When a plug-in meter is pushed home, its round base, 175 across, must stop against something at each side of the box. Design that stop; we need 200,000 a year, two per box, and one part should serve both sides.

Datum is the meter's axis and the box's rear face. The base stops at 85 from the rear. The box's side wall is flat there, 97.2 from the axis, from 72.6 to 86.6 deep. It carries two round pegs, 2.6 across and 0.7 high, 78.5 from the rear and 55 above and below the axis. Live terminals lift out forwards at the corners: their nearest edges run from (57.3, 41.0) to (71.4, 55.1), and the same below the axis. Each side may see 150 N. It is an outdoor box, painted after assembly.

Pressed from 1.5 mm galvanised DX51D, this is an arc-shaped shelf with a flange turned back along the wall. The inner edge has a radius of 76.5, so the base laps it by 11 mm. Its rim lies over the groove, and it bears on the 5 mm inside that. A pressed groove, 9 wide and 2 deep, follows the arc. It stiffens the shelf along its length, so a push at one spot spreads, but not against bending back from the wall; there the plain sheet carries the 150 N. Spread along the inner edge, that acts on average 22 from the bend: 3,300 N·mm on a section 102 x 1.5, or 86 MPa, where soft sheet steel yields at 140 or more.

The shelf's tips end 44 above and below the axis, which clears the terminals' edges by about 1.6 as they lift out. The flange runs on to 65 each way as tabs 10 deep, which gives flat room for spot welds beyond the shelf. Holes of 2.9 drop over the pegs, so the welder needs no fixture to place it.

The shape is the same above and below the axis, so turned half round it fits the other side. Two 5 mm holes pierce the shelf near the wall.

The model, in build123d:

```python
"""Meter support, as it sits at the right. Origin on the meter's axis at the face that stops the base, 85 ahead of the box's rear; y up, z forward."""

from build123d import *

T, R = 1.5, 1.5  # sheet and inside bend radius
RO = R + T
WIDTH = 203
JOGGLE = 2.8
MOUTH = WIDTH / 2 - JOGGLE - T  # half the opening between the sides
SEAT_Z, SEAT_R, SEAT_TIP, SEAT_ROOT = 85, 76.5, 44, 51  # meter supports; ANSI C12.7 base, 175 across
GROOVE_R, GROOVE_W, GROOVE_H = 86, 9, 2
SEAT_FLANGE, SEAT_TAB = 13, 65
SEAT_HOLE, SEAT_HOLE_AT = 5, (91, 40.5)
SEAT_PEG_Y, SEAT_PEG_Z = 55, 78.5  # half-sheared pegs in the sides locate the supports for welding
PEG_HOLE = 2.9
CUT = Mode.SUBTRACT


def strip(run, t, start=0):
    """Section of a bent strip whose underside leaves (start, 0) along x; run: (straight, angle, inside radius)."""
    with BuildSketch() as section:
        with BuildLine():
            ends = []
            for side in (0, t):
                at, way = Vector(start, side), Vector(1, 0)
                for straight, angle, r in run:
                    if straight:
                        at = Line(at, at + way * straight) @ 1
                    if angle:
                        arc = JernArc(at, way, r + (t - side if angle > 0 else side), angle)
                        at, way = arc @ 1, arc % 1
                ends.append(at)
            Line(*ends)
            Line((start, 0), (start, t))
        make_face()
    return section.sketch


def support_sheet(half_height=SEAT_TAB, flange=SEAT_FLANGE):
    """The form of a meter support before it is trimmed: face at z = 0, with the seat's groove and the flange."""
    with BuildPart() as sheet:
        with BuildSketch(Plane.XZ):
            add(Pos(0, -T) * strip([(MOUTH - RO - 40, -90, R), (flange - RO, 0, 0)], T, 40))
        extrude(amount=half_height, both=True)
        for z, mode in ((-T, Mode.ADD), (0, CUT)):
            with BuildPart(mode=Mode.PRIVATE) as groove:
                with BuildSketch(Plane.XZ) as section:
                    with Locations((GROOVE_R, z)):
                        Trapezoid(GROOVE_W + (T if z else 0), GROOVE_H, 40, rotation=180, align=(Align.CENTER, Align.MIN))
                    fillet(section.vertices().group_by(Axis.Y)[0], T - z)
                revolve(axis=Axis.Z)
                with Locations((40, 0)):
                    Box(MOUTH, 2 * half_height, 20, align=(Align.MIN, Align.CENTER, Align.CENTER), mode=Mode.INTERSECT)
            add(groove.part, mode=mode)
    return sheet.part


def support_outline():
    tip = (SEAT_R**2 - SEAT_TIP**2) ** 0.5
    with BuildSketch() as outline:
        Polygon((tip, -SEAT_TIP), (MOUTH - RO, -SEAT_ROOT), (MOUTH, -SEAT_ROOT), (MOUTH, SEAT_ROOT), (MOUTH - RO, SEAT_ROOT),
                (tip, SEAT_TIP), align=None)
        Circle(SEAT_R, mode=CUT)
    return outline.sketch


with BuildPart() as support:
    add(support_sheet())
    extrude(support_outline(), SEAT_FLANGE, both=True, mode=Mode.INTERSECT)
    with BuildSketch(Plane.YZ.offset(MOUTH)):  # tabs for the spot welds
        with Locations((0, -(SEAT_FLANGE + RO) / 2)):
            RectangleRounded(2 * SEAT_TAB, SEAT_FLANGE - RO, 2)
        with Locations((0, SEAT_PEG_Z - SEAT_Z)), GridLocations(2 * SEAT_PEG_Y, 0, 2, 1):
            Circle(PEG_HOLE / 2, mode=CUT)
    extrude(amount=-T)
    with Locations(SEAT_HOLE_AT, (SEAT_HOLE_AT[0], -SEAT_HOLE_AT[1])):
        Hole(SEAT_HOLE / 2)

result = support.part
```
